A hand-pumped workshop press has a welded frame. This part is one of two that bridge the tops of its posts, front and rear, and take the upward push of the cylinder.

Datum: the middle of the part's lower edge.
- Two posts, each 80 mm wide, lie flat against its inner face and are welded to it. Their centres are 310 mm to each side, and they end 135 mm above the datum.
- A cylinder seat, 140 mm wide and centred, presses up against the lower edge.
- Load on this part: 104.5 kN upward at the middle, shared equally by the posts.
- It sits at head height in a damp workshop.
- 3,000 a year.

This is a beam, loaded in the middle and held at posts 620 mm apart. Taking the push as a point load, the moment is 52.25 kN × 310 mm = 16.2 kNm. A plate on edge, 198 mm deep and 10 mm thick, has a section modulus of 65,300 mm³ and sees 248 MPa. S355 leaves a factor of 1.4; at 8 mm thick it would see 310 MPa.

The moment fades toward the posts, so the top slopes down by 18 degrees beyond the middle 500 mm. Its upper corners are rounded to 45 mm for the sake of heads; the two lower ones stand 10 mm out from the posts, and left square they could cut a head that comes up beside the press. They are rounded to 8 mm, which stays clear of the posts. The plate is 720 mm wide, which leaves a 10 mm ledge outside each post for a fillet weld. The outline is laser-cut from flat plate with no bends, and its edges are broken by 0.3 mm.

CAD program (build123d, mm):

```python
"""Head plate, drawn lying flat: y points up in the press, and the posts lie against the face at z = 0."""

from math import radians, tan
from build123d import *

EDGE_BREAK = 0.3  # on cut edges that a hand meets, where the piece is not tumbled
PLATE_T = 10
HEAD_W = 720
HEAD_H = 198
HEAD_FLAT = 500
SHOULDER_ANGLE, SHOULDER_R = 18, 45
CORNER_R = 8  # the lower corners, also at head height; it keeps within the ledge outside the posts


def break_edges(builder):
    """Chamfers the outline of a flat piece, on both sides."""
    sides = builder.faces().sort_by(Axis.Z)
    chamfer(sides[0].edges() + sides[-1].edges(), EDGE_BREAK)


def shouldered(width, height, flat):
    """Outline of the plate, with the middle of its lower edge at the origin."""
    side = height - (width - flat) / 2 * tan(radians(SHOULDER_ANGLE))
    with BuildSketch() as s:
        Polygon((-width / 2, 0), (width / 2, 0), (width / 2, side), (flat / 2, height), (-flat / 2, height), (-width / 2, side), align=None)
        fillet(s.vertices().filter_by_position(Axis.Y, 1, height), SHOULDER_R)
        fillet(s.vertices().group_by(Axis.Y)[0], CORNER_R)
    return s.sketch


with BuildPart() as p:
    extrude(shouldered(HEAD_W, HEAD_H, HEAD_FLAT), PLATE_T)
    break_edges(p)

result = p.part
```
